- Back and heat sink of a sealed floodlight head.
- Datum: head's centre; x across, y up, z forward, in mm.
- Pivot posts: M10 studs, 12 long, seated at x ±98, y -17, z 0.
- LED board: 110 x 104, centred at x -5, on z 14. M3 x 8 screws at (-42, ±46), (0, ±31), (42, ±22). Gives off 32 W.
- Reflector: on z 27, M3 x 8 screws at (±89.5, ±62.5).
- Front frame: 218 x 164 inside, seated on z 27. 2.9 mm screws from behind at x ±104.5, y 0 and ±50; and y ±77.5, x 0 and ±62.
- Seal bead: 2.2 wide on a 194 x 140 line, bottoming at z 29.
- 7 mm cord from below: M16 gland, clamp bar with holes 14 apart, M4 earth screw. M16 vent.
- Loads: 45 N per pivot, 60 N cord pull.
- Rain, 40 °C air.
- 50,000 yearly.

Fins, lugs and a closed seal groove in one piece call for die casting, in aluminium A380 with 2.5 mm walls.

Thirteen upright fins, 104 mm long and 26.5 mm high, and a short one beside the cord's entry add about 0.07 m² to the back. They are 3 mm thick at the root and taper by 2 degrees a side. Some are cut away round the vent, for a spanner.

The board's seat stands 1 mm above the floor, so a cutter can mill it flat. Bosses behind the board's screws reach 13 mm back from the seat and keep the 9.5 mm holes blind, hence watertight.

The cord enters a well on the back. Its 6 mm lower wall gives the gland four turns of thread. Inside, a saddle with a notch 5.5 mm deep lets the clamp bar squeeze the 7 mm cord.

The pivot lugs are pocketed from the side to keep their walls even. Threads, seat and earth pad stay free of powder coat.

CAD program (CadQuery, mm):

```python
"""Housing."""

import cadquery as cq
from math import cos, hypot, radians, sin, tan


def corners(x, y):
    return [(x, y), (-x, y), (-x, -y), (x, -y)]


SIDES = (-1, 1)
CAST_DRAFT = 2
BLEND = 0.5
STRIP_T = 3
YOKE_W = 227
SCREW_HOLE = 3.4
SPACER_L = 12.4
FRICTION_FITTED = 1.6
SPACER_X = (YOKE_W - STRIP_T) / 2 - FRICTION_FITTED
LUG_X = SPACER_X - SPACER_L
HEAD_W = 222
HEAD_H = 168
HEAD_RISE = 17
FRAME_SCREWS = [(s * 104.5, y) for s in SIDES for y in (-50, 0, 50)] + [(x, s * 77.5) for s in SIDES for x in (-62, 0, 62)]
PANE_Z = 33
LIP_T = 1.5
LIP_GAP = 0.5
REFLECTOR_SCREWS = corners(89.5, 62.5)
BOARD_W = 110
BOARD_H = 104
BOARD_R = 3
BOARD_X = -5
BOARD_SCREWS = [(x, s * y) for x, y in ((-42, 46), (0, 31), (42, 22)) for s in SIDES]
CAST_WALL, CAST_R = 2.5, 1
FLANGE, FLANGE_Z = (2.7, 11.5), 27
TUB, TUB_SLOPE, FLOOR_Z, SEAT_Z = (23, 14), 5, 13, 14
GROOVE, GROOVE_W, GROOVE_Z, RIM_W = (14, 8), 3.8, 29, 7.2
FINS, FIN_X, FIN_PITCH, FIN_L, FIN_T, FIN_Z, SHORT_FIN_L = 13, 84, 10.5, 104, 3, -16, 48
LUG_D, LUG_ROOT, LUG_L = 16, 21, LUG_X - FIN_X
BOSS_D, BOSS_L = 6.5, 13
WELL_X, WELL_Y, WELL_W, WELL_L, WELL_R, ENTRY_WALL = 65, 12, 30, 40, 3.5, 6  # cord well, from its lower wall
GLAND_Z = -4
SADDLE_Y, SADDLE_Z, SADDLE_T, NOTCH_W, NOTCH_DEPTH = 30, -2, 6, 8, 5.5
CLAMP_PITCH = 14
CLAMP_SCREWS = [(WELL_X + s * CLAMP_PITCH / 2, SADDLE_Y) for s in SIDES]
VENT_AT, VENT_Z, VENT_BOSS_D, VENT_ROOM_D = (FIN_PITCH - FIN_X, -44), 6, 23, 31
EARTH_AT = (72, -40)
EARTH_BOSS_D = 9
LIP_Z = PANE_Z - LIP_T
RIM_Z, UNDER_Z, BACK_Z = LIP_Z - LIP_GAP, FLANGE_Z - CAST_WALL, FLOOR_Z - CAST_WALL
LUG_FACE = cq.Plane((LUG_X, -HEAD_RISE, 0), (0, 1, 0), (1, 0, 0))
ENTRY = cq.Location((WELL_X, WELL_Y + (BACK_Z - GLAND_Z) * tan(radians(CAST_DRAFT)), GLAND_Z), (90 + CAST_DRAFT, 0, 0))  # square to its drafted wall
PORTS = [ENTRY, cq.Location((*VENT_AT, VENT_Z), (180, 0, 0))]
LUGS = [cq.Location((s * LUG_X, -HEAD_RISE, 0), (0, s * 90, 0)) for s in SIDES]
M3, M4, M10 = (3, 0.5, 8.5, 9.5), (4, 0.7, 9.2, 10.5), (10, 1.5, 19, 17)
M16 = (16, 1.5, 11.5, 9)  # cable entry to EN 60423
TAPPED = [(BOARD_SCREWS, SEAT_Z, M3), (REFLECTOR_SCREWS, FLANGE_Z, M3), (CLAMP_SCREWS, SADDLE_Z, M3), ([EARTH_AT], SEAT_Z, M4)]
TAPPED_THROUGH = [(PORTS, M16), (LUGS, M10)]


def block(width, length, radius, height, taper, at):
    """A rounded block standing or hanging at that place, drafted along its height."""
    inset = abs(height) * tan(radians(taper))
    wide, narrow = [
        cq.Sketch().rect(width - 2 * i, length - 2 * i).vertices().fillet(radius - i)
        for i in (0, inset)
    ]
    return cq.Workplane(origin=at).placeSketch(wide, narrow.moved(cq.Location((0, 0, height)))).loft()


def post(place, d, z, height, taper=CAST_DRAFT):
    """A round post standing or hanging at z, drafted along its height."""
    inset = abs(height) * tan(radians(taper))
    return cq.Workplane(origin=(*place, z)).circle(d / 2).workplane(offset=height).circle(d / 2 - inset).loft()


def outline(shape, z, height, taper, grow=0):
    """A block from an outline of the head at height z, grown all round."""
    inset, radius = shape
    return block(HEAD_W - 2 * (inset - grow), HEAD_H - 2 * (inset - grow), radius + grow, height, taper, (0, 0, z))


def band(z, width, height, taper):
    """A drafted ring with a rounded end, along the seal's groove, of that width at z."""
    inner = outline(GROOVE, z + height, -height, taper, abs(height) * tan(radians(taper)) - width / 2)
    return (
        outline(GROOVE, z, height, taper, width / 2)
        .cut(inner)
        .faces(">Z" if height > 0 else "<Z")
        .edges()
        .fillet(0.8)
    )


def lug_pocket():
    low, high, top = LUG_D / 2 - CAST_WALL, LUG_ROOT / 2 - CAST_WALL, UNDER_Z - BLEND
    slope = (high - low) / (top - LUG_D / 2)
    ends = []
    for inset in (0, LUG_L * tan(radians(1.5 * CAST_DRAFT))):
        side = inset * hypot(1, slope)
        x0, y0 = low + slope * inset - side, LUG_D / 2 + inset
        x1, y1 = high - slope * inset - side, top - inset
        ends.append(
            cq.Sketch()
            .polygon([(x0, y0), (x1, y1), (-x1, y1), (-x0, y0), (x0, y0)])
            .vertices()
            .fillet(2 * CAST_R - inset)
        )
    mouth, end = ends
    return cq.Workplane(LUG_FACE).placeSketch(mouth, end.moved(cq.Location((0, 0, -LUG_L)))).loft()


def well(wall=0, entry_wall=0):
    """The cord's well on the back, or with walls the room in it."""
    top = FLOOR_Z if wall else BACK_Z
    length = WELL_L - wall - entry_wall
    at = (WELL_X, WELL_Y + entry_wall + length / 2, top)
    return (
        block(WELL_W - 2 * wall, length, WELL_R - wall / 2, FIN_Z + wall - top, CAST_DRAFT, at)
        .faces("<Z")
        .edges()
        .fillet(CAST_R)
    )


def seams(body, *parts):
    """The edges of the body along which its parts meet."""
    own = cq.Compound.makeCompound([e for part in parts for e in part.edges().vals()])
    return body.edges().filter(
        lambda e: own.distance(cq.Vertex.makeVertex(*e.positionAt(0.5).toTuple())) > 1e-3
    )


def housing_casting(stock=0):
    """The housing before it is drilled, with stock on the board's seat and the earth pad."""
    # Tub, flange, and the rim with the seal's groove
    casting = (
        outline(TUB, FLANGE_Z, BACK_Z - FLANGE_Z, TUB_SLOPE, CAST_WALL)
        .faces("<Z")
        .edges()
        .fillet(2 * CAST_R)
    )
    casting = casting.union(outline(FLANGE, FLANGE_Z, -CAST_WALL, CAST_DRAFT))
    casting = casting.union(band(FLANGE_Z, RIM_W, RIM_Z - FLANGE_Z, TUB_SLOPE))
    x, y = HEAD_W / 2 - GROOVE[0] + RIM_W, HEAD_H / 2 - GROOVE[0] + RIM_W
    rim_foot = cq.selectors.BoxSelector((-x, -y, FLANGE_Z - 0.1), (x, y, FLANGE_Z + 0.1), boundingbox=True)
    casting = casting.edges(rim_foot).fillet(BLEND)
    casting = casting.cut(band(RIM_Z, GROOVE_W, GROOVE_Z - RIM_Z, TUB_SLOPE))

    # Fins, left out where gland and vent need a spanner
    fins = [(k * FIN_PITCH - FIN_X, 0, FIN_L) for k in range(FINS)]
    fins.append((FIN_X, (SHORT_FIN_L - FIN_L) / 2, SHORT_FIN_L))
    inset = (BACK_Z - FIN_Z) * tan(radians(CAST_DRAFT))
    for x, y, length in fins:
        casting = casting.union(
            cq.Workplane(origin=(x, y, BACK_Z))
            .slot2D(length, FIN_T, 90)
            .workplane(offset=FIN_Z - BACK_Z)
            .slot2D(length - 2 * inset, FIN_T - 2 * inset, 90)
            .loft()
        )
    casting = casting.cut(post(VENT_AT, VENT_ROOM_D, FIN_Z, VENT_Z - FIN_Z))

    # Well and bosses; those of the screws keep their holes blind
    casting = casting.union(well())
    casting = casting.union(post(VENT_AT, VENT_BOSS_D, BACK_Z, VENT_Z - BACK_Z))
    casting = casting.union(post(EARTH_AT, EARTH_BOSS_D, BACK_Z, SEAT_Z - BOSS_L - BACK_Z))
    for place in BOARD_SCREWS:
        casting = casting.union(post(place, BOSS_D, BACK_Z, SEAT_Z - BOSS_L - BACK_Z))
    for place in REFLECTOR_SCREWS:
        casting = casting.union(post(place, BOSS_D, UNDER_Z, CAST_WALL - BOSS_L))
    for z in (BACK_Z, UNDER_Z):
        level = cq.selectors.BoxSelector((-HEAD_W, -HEAD_H, z - 0.01), (HEAD_W, HEAD_H, z + 0.01))
        face = max(casting.faces(level).vals(), key=lambda f: f.Area())
        casting = casting.newObject([e for w in face.innerWires() for e in w.Edges()]).fillet(CAST_R)

    # Pivot lugs, pocketed from the side
    x, y = LUG_D / 2 * cos(radians(5)), -LUG_D / 2 * sin(radians(5))
    lug = (
        cq.Workplane(LUG_FACE)
        .moveTo(-x, y)
        .threePointArc((0, -LUG_D / 2), (x, y))
        .lineTo(LUG_ROOT / 2, UNDER_Z)
        .lineTo(-LUG_ROOT / 2, UNDER_Z)
        .close()
        .extrude(-LUG_L)
        .cut(lug_pocket())
    )
    lugs = lug.union(lug.mirror("YZ"))
    casting = seams(casting.union(lugs), casting, lugs).fillet(BLEND)

    # The room inside, with the board's seat and the earth pad
    room = outline(TUB, FLANGE_Z, FLOOR_Z - FLANGE_Z, TUB_SLOPE).faces("<Z").edges().fillet(CAST_R)
    casting = casting.cut(room)
    seat_h = SEAT_Z + stock - FLOOR_Z
    casting = casting.union(block(BOARD_W + 1, BOARD_H + 1, BOARD_R, seat_h, TUB_SLOPE, (BOARD_X, 0, FLOOR_Z)))
    casting = casting.union(post(EARTH_AT, EARTH_BOSS_D, FLOOR_Z, seat_h, TUB_SLOPE))

    # The room in the well, and across it the notched saddle of the cord clamp
    casting = casting.cut(well(CAST_WALL, ENTRY_WALL))
    saddle_h = SADDLE_Z - FIN_Z - CAST_WALL
    top, foot = SADDLE_T / 2, SADDLE_T / 2 + saddle_h * tan(radians(CAST_DRAFT))
    mouth, floor = NOTCH_W / 2, NOTCH_W / 2 - NOTCH_DEPTH * tan(radians(TUB_SLOPE))
    notch = (
        cq.Workplane("XZ", origin=(WELL_X, SADDLE_Y, SADDLE_Z))
        .polyline([(-mouth, 0), (mouth, 0), (floor, -NOTCH_DEPTH), (-floor, -NOTCH_DEPTH)])
        .close()
        .extrude(SADDLE_T, both=True)
        .edges("|Y")
        .edges("<Z")
        .fillet(2 * CAST_R)
    )
    saddle = (
        cq.Workplane("YZ", origin=(WELL_X, SADDLE_Y, SADDLE_Z))
        .polyline([(-top, 0), (top, 0), (foot, -saddle_h), (-foot, -saddle_h)])
        .close()
        .extrude(WELL_W / 2 - CAST_WALL, both=True)
        .cut(notch)
    )
    return seams(casting.union(saddle), casting, saddle).fillet(BLEND)


housing = housing_casting()
for places, z, (d, pitch, tapped, drilled) in TAPPED:
    housing = (
        housing.copyWorkplane(cq.Workplane(origin=(0, 0, z)))
        .pushPoints(places)
        .cboreHole(d - pitch, d, tapped, drilled)
    )
for places, (d, _, tapped, _) in TAPPED_THROUGH:
    for place in places:
        housing = housing.cut(cq.Workplane(cq.Plane(place)).circle(d / 2).extrude(-tapped))
housing = housing.copyWorkplane(cq.Workplane(origin=(0, 0, RIM_Z))).pushPoints(FRAME_SCREWS).hole(SCREW_HOLE)

result = housing
```
